Positions are measured aft from the tailplane's leading edge and up from its chord plane, in mm.
- Holds the section of a drone's tailplane between its main tube and its rear spar.
- Section: symmetric, chord 185, 25 thick, with skins 0.8 thick.
- Main tube: 22 across, axis at 35. The skins are bonded directly to it. The rib is slid on from behind.
- Rear spar: front face at 128.
- Two foam webs, 5 thick, run through at 71 and 100, with top edges at 11.4 and 9.6. Each is cut away from below to 6 under its top edge.
- The elevator servo's lead, 2.5 thick, runs spanwise through the two outer ribs at 115, on the chord plane.
- Air load at full elevator: about 35 N on one rib.
- Enclosed, up to 50 °C.
- 180 a year; every gram at the tail counts.

With 35 N to carry, the rib is there for shape more than for strength. Plywood 3 mm thick is easy to bond on edge, and the laser cuts outline, seat and notches in one pass.

The rib starts behind the tube rather than surrounding it. The tube nearly fills the section, so a ring round it would have no width above and below. A hollow of 22.1 mm diameter seats it against the tube's rear, and it can be pushed on from behind after the tube is in the jig.

Notches 5.4 mm wide come down 6 mm from the webs' top edges, to match the cuts in the webs, so both parts hold each other upright.

Three rounded windows remove the wood between tube, webs and rear spar. They leave 10 mm at each web and about 3 mm along the skins for bonding. The rear one, from 105 to 123 and about 10 mm high, also lets the elevator servo's lead through, so it must stay open.

CAD program (build123d, mm):

```python
"""Tail rib."""

from build123d import *

SIDES = (-1, 1)
GLUE = 0.07  # bond line between a frame and its skin
PLAY = 0.1  # of a tube, pin or tab in its hole
SKIN = 0.8
PLY = 3
THICK_PLY = 6
WINDOW_R = 12
TRAILING = 1
WEB_T, WEB_LAP, WEB_PLAY = 5, 6, 0.4  # where a web crosses a rib, the rib is notched from above, so deep under the web's top edge, and the web is cut away from below up to there
TAPE_RUN = 0.16
ELEVATOR = (50, 14, 661, 265, (50, 330, 610))
HINGE_GAP = 1
REAR_SPAR_T = 6
SERVO = (35.5, 15)
SERVO_AXIS = 8
SERVO_EARS = (50, 6.4, 2)
SERVO_FIX = 44
SERVO_SEAT = (7.4, 7.5, 9)
SEAT_PEG = 3
TAIL_CHORD, TAIL_THICK, TAIL_END = 185, 25, 662
TAIL_SPAR = (22, 0.8, THICK_PLY - TAIL_END, TAIL_END - THICK_PLY)
TAIL_SPAR_Y = 35
TAIL_WEB_Y = {"front": 71, "rear": 100}
ELEVATOR_HINGE_Y = TAIL_CHORD - ELEVATOR[0]


def foil_point(s, up, chord, thick, camber=0.0, inset=0.0):
    """A point (aft, high) of a NACA four-digit section; s runs from 0 at the nose to 1 at the trailing edge."""
    def at(v):
        body = 5 * thick * (0.2969 * v - 0.126 * v ** 2 - 0.3516 * v ** 4 + 0.2843 * v ** 6 - 0.1036 * v ** 8) + TRAILING / 2 * v * v
        return Vector(chord * v * v, 4 * camber * v * v * (1 - v * v) + up * body)
    along = (at(s + 1e-4) - at(s - 1e-4)).normalized()
    return at(s) + Vector(along.Y, -along.X) * up * inset


def foil_run(station, y, up, inset=0.0):
    """How far along its run the section's upper or lower side reaches y."""
    _, nose, chord, thick, camber, _ = station
    a, b = 0.0, 1.0
    for _ in range(24):
        a, b = ((a + b) / 2, b) if nose + foil_point((a + b) / 2, up, chord, thick, camber, inset).X < y else (a, (a + b) / 2)
    return a


def foil_z(station, y, up, inset=0.0):
    """Height of the section's upper or lower side at y."""
    return station[5] + foil_point(foil_run(station, y, up, inset), up, *station[2:5], inset).Y


def foil_edge(station, up, inset=0.0, last=1.0):
    """One side of the section at a station (x, leading edge, chord, thickness, camber, rise)."""
    x, nose, chord, thick, camber, rise = station
    points = [foil_point(last * k / 20, up, chord, thick, camber, inset) for k in range(21)]
    return Edge.make_spline([Vector(x, nose + p.X, rise + p.Y) for p in points], parameters=list(range(21)))


def tail_station(x):
    return x, 0, TAIL_CHORD, TAIL_THICK, 0, 0


def flat(sketch, thickness):
    with BuildPart() as plate:
        extrude(sketch, amount=thickness, dir=(0, 0, 1))
    return plate.part


def rib_section(station, rear):
    """The outline of a rib, from the nose back to y = rear (top, bottom); x is aft and y up."""
    top, low = (foil_edge((0, *station[1:]), up, SKIN + GLUE, foil_run(station, y, up, SKIN + GLUE)) for up, y in zip((1, -1), rear))
    return Plane.YZ.to_local_coords(Face(Wire([top, Edge.make_line(top.end_point(), low.end_point()), low])))


def rib(station, rear, holes=(), windows=(), servo=None, web=4, taped=False, notches=()):
    """holes: ((y, z), diameter); windows: (from, to); servo: (its axis, the way its case points); taped: its nose makes room for the tape; notches: (y, floor) for foam webs."""
    with BuildSketch() as outline:
        add(rib_section(station, rear))
        if taped:
            with Locations((station[1] + TAPE_RUN ** 2 * station[2] + 1.5, 0)):
                Rectangle(40, 100, align=(Align.MAX, Align.CENTER), mode=Mode.SUBTRACT)
        for centre, d in holes:
            with Locations(centre):
                Circle(d / 2, mode=Mode.SUBTRACT)
        for y, z in notches:
            with Locations((y, z)):
                Rectangle(WEB_T + WEB_PLAY, 20, align=(Align.CENTER, Align.MIN), mode=Mode.SUBTRACT)
        for a, b in windows:
            top, low = (pick(foil_z(station, y, up, SKIN + web) for y in (a + 3, b - 3)) for pick, up in ((min, 1), (max, -1)))
            with Locations(((a + b) / 2, (top + low) / 2)):
                RectangleRounded(b - a, top - low, min(b - a, top - low) / 2 - 1, mode=Mode.SUBTRACT)
        if servo:
            add(servo_window(*servo), mode=Mode.SUBTRACT)
    return outline.sketch


def servo_middle(aft=1):
    return aft * (SERVO[0] / 2 - SERVO_AXIS)


def servo_window(axis, aft, z=0, out=-1):
    """It is open on the side (out) where the servo lifts out, and has a hole for the peg of each seat."""
    with BuildSketch() as window:
        with Locations((axis + servo_middle(aft), z)):
            with Locations((0, out * SERVO[1] / 2)):
                Rectangle(SERVO[0] + 0.6, 2 * SERVO[1] + 0.4)
            with Locations(*[(e * SERVO_FIX / 2, -out * (SERVO_EARS[2] + SERVO_SEAT[1]) / 2) for e in SIDES]):
                Circle((SEAT_PEG + PLAY) / 2)
    return window.sketch


def between(start, end, posts):
    """The windows that fit from start to end, between posts (y, width)."""
    windows = []
    for y, wide in [*sorted(posts), (end, 0)]:
        windows += [(start, min(y - wide / 2, end))] if min(y - wide / 2, end) - start > WINDOW_R else []
        start = max(start, y + wide / 2)
    return windows


TAIL_RIB_END = ELEVATOR_HINGE_Y - HINGE_GAP - REAR_SPAR_T


def tail_web_z(which):
    return min(foil_z(tail_station(0), TAIL_WEB_Y[which] + e * WEB_T / 2, 1, SKIN + GLUE) for e in SIDES)


def behind_spar(holes=(), **more):
    """A rib of the tailplane, from its seat on the spar back."""
    with BuildSketch() as outline:
        add(rib(tail_station(0), (TAIL_RIB_END,) * 2, holes, **more))
        with Locations((TAIL_SPAR_Y + 0.7 * TAIL_SPAR[0] / 2, 0)):
            Rectangle(100, 100, align=(Align.MAX, Align.CENTER), mode=Mode.SUBTRACT)
        with Locations((TAIL_SPAR_Y, 0)):
            Circle((TAIL_SPAR[0] + PLAY) / 2, mode=Mode.SUBTRACT)
    return flat(outline.sketch, PLY)


windows = between(TAIL_SPAR_Y + TAIL_SPAR[0] / 2 + 4, TAIL_RIB_END - 5, [(y, 2 * WEB_T) for y in TAIL_WEB_Y.values()])

result = behind_spar(windows=windows, web=3, notches=[(y, tail_web_z(which) - WEB_LAP) for which, y in TAIL_WEB_Y.items()])
```
